Design the upright pivot on which a floor scrubber's trailing squeegee arm swings. Heights are from the top face of the lower support plate.

- Lower plate: 3 thick (−3 to 0), hole 10.3.
- Upper plate: underside at 91, top at 97, hole 10.3. The lower plate is bolted up to it after the pin is in.
- Between them an acetal block, bore 10.1, from 0.2 to 64.2, swings 30° each way.
- The block may rise by no more than 1 mm in all.
- Worst load: 500 N level, at height 35, when the squeegee catches and the drive pushes at its peak.
- The pin may stand out up to 10 beyond either plate.
- Dirty water and detergent run over it. It must stay in place without loose fasteners.
- 400 a year.

With 500 N at height 35, between supports about 95 mm apart, the pin bends with 500 × 36.5 × 59 / 95.5 = 11.3 N m. On a 10 mm diameter that is 115 MPa, which stainless 303 carries. That grade also turns freely and stands the detergent.

The pin is 102 mm long: flush with the upper plate's top, and 2 mm out below the lower one. A collar, 16 mm across, runs from height 65 to 91. The upper plate's underside keeps it from rising and the block keeps it from dropping, so no clip or nut is needed. The collar also ends 0.8 mm above the block, which with 0.2 mm below gives the 1 mm of end play.

Both tips have 0.8 mm chamfers, to find the holes when the arm is offered up. Everything is round about one axis, so a lathe makes it complete.

The part in CadQuery (millimetres):

```python
"""Swing pin, upright as fitted; z = 0 is the ground, 35 below the lower plate's top face."""

import cadquery as cq

FLOOR_Z = 132  # top of the upper plate
HEAVY = 6
UNDER_Z = FLOOR_Z - HEAVY
HANGER_Z = 35
BLOCK_Z = (35.2, 99.2)
COLLAR_D = 16
COLLAR_Z = BLOCK_Z[1] + 0.8  # the block has 1 of end play, which takes up the lower plate's bent depth and its coat

result = (
    cq.Workplane("XZ")
    .polyline([
        (0, HANGER_Z - 5),
        (4.2, HANGER_Z - 5),
        (5, HANGER_Z - 4.2),
        (5, COLLAR_Z),
        (COLLAR_D / 2, COLLAR_Z),
        (COLLAR_D / 2, UNDER_Z),
        (5, UNDER_Z),
        (5, FLOOR_Z - 0.8),
        (4.2, FLOOR_Z),
        (0, FLOOR_Z),
    ])
    .close()
    .revolve(360, (0, 0, 0), (0, 1, 0))
)
```
